- A dark window low on a robot's round cover. It hides and protects a depth camera that works in infrared.
- Datum: the robot's vertical axis and the floor. The cover is a cylinder 478 mm across, with a 3.6 mm wall.
- The opening, seen from the front, is a trapezoid: 220 mm wide at 156 mm up, 184 mm wide at 177 mm up, with 3.2 mm corners. The outside should lie flush.
- A frame behind the opening supports the window and will be made to suit its back. The frame is open over 120 × 17.5 mm.
- The camera's front comes within 5 mm of the cover's outside.
- Shoes and book trolleys knock it; cleaners wipe it.
- 100 a year.

The window must look black and yet pass infrared, which decides the material: acrylic sheet dyed for that purpose. Curved glass would cost more and could break under a shoe.

I take 3 mm sheet. It spans only 17.5 mm between the frame's edges, and it leaves about 2 mm to the camera. Thicker sheet would soon touch.

Acrylic sheet shrinks by about 2% the first time it is heated for bending, which would take some 4 mm off the window's length. So the sheet is first heated once, lying free, and cooled flat. The flat blank is then laser-cut, and bent hot over a form until its outside follows the 239 mm radius of the cover. A single curve needs no mould. The edges stay square to the sheet, as the laser leaves them.

The outline is 0.2 mm smaller than the opening all round. That is the bond line, and it lets the window be set flush without trimming.

CAD program (build123d, mm):

```python
"""Visor. Black to the eye and clear to the depth camera's infrared. Its outside fills the cover's opening but for the bond line; its edges are square to the sheet."""

import math
from build123d import *

GLUE = 0.2  # bond line
BELL_R = 239
WAIST_Z = 378
VISOR_FOOT, VISOR_H, VISOR_W, VISOR_TOP_W, VISOR_T, VISOR_CORNER = 156, 21, 220, 184, 3, 3.2
LOW = (Align.CENTER, Align.CENTER, Align.MIN)


def wall_y(y):
    """A plane at y that faces forward, with the piece's x and z as its own x and y."""
    return Plane.XZ.offset(-y)


def outline(points, plane=Plane.XZ):
    """A sketch through (u, v) corners; a third figure rounds that corner."""
    with BuildSketch() as flat:
        Polygon(*[p[:2] for p in points], align=None)
        for u, v, *radius in points:
            if radius:
                fillet(flat.vertices().sort_by_distance((u, v, 0))[0], radius[0])
    return plane * flat.sketch


def visor_opening(gap=0):
    """The depth camera's window as seen from the front, less a gap all round."""
    low, high, slope = VISOR_FOOT + gap, VISOR_FOOT + VISOR_H - gap, (VISOR_W - VISOR_TOP_W) / 2 / VISOR_H
    right = [(VISOR_W / 2 - slope * (z - VISOR_FOOT) - gap * math.hypot(1, slope), z, VISOR_CORNER - gap) for z in (low, high)]
    return outline([*right, *[(-x, *rest) for x, *rest in right[::-1]]], Plane.XY)


with BuildPart() as plug:
    extrude(wall_y(-60) * visor_opening(GLUE), amount=BELL_R, dir=(0, -1, 0))
    Cylinder(BELL_R, WAIST_Z, align=LOW, mode=Mode.INTERSECT)
with BuildPart() as visor:
    thicken(plug.faces().sort_by(Axis.Y)[0], amount=-VISOR_T)

result = visor.part
```
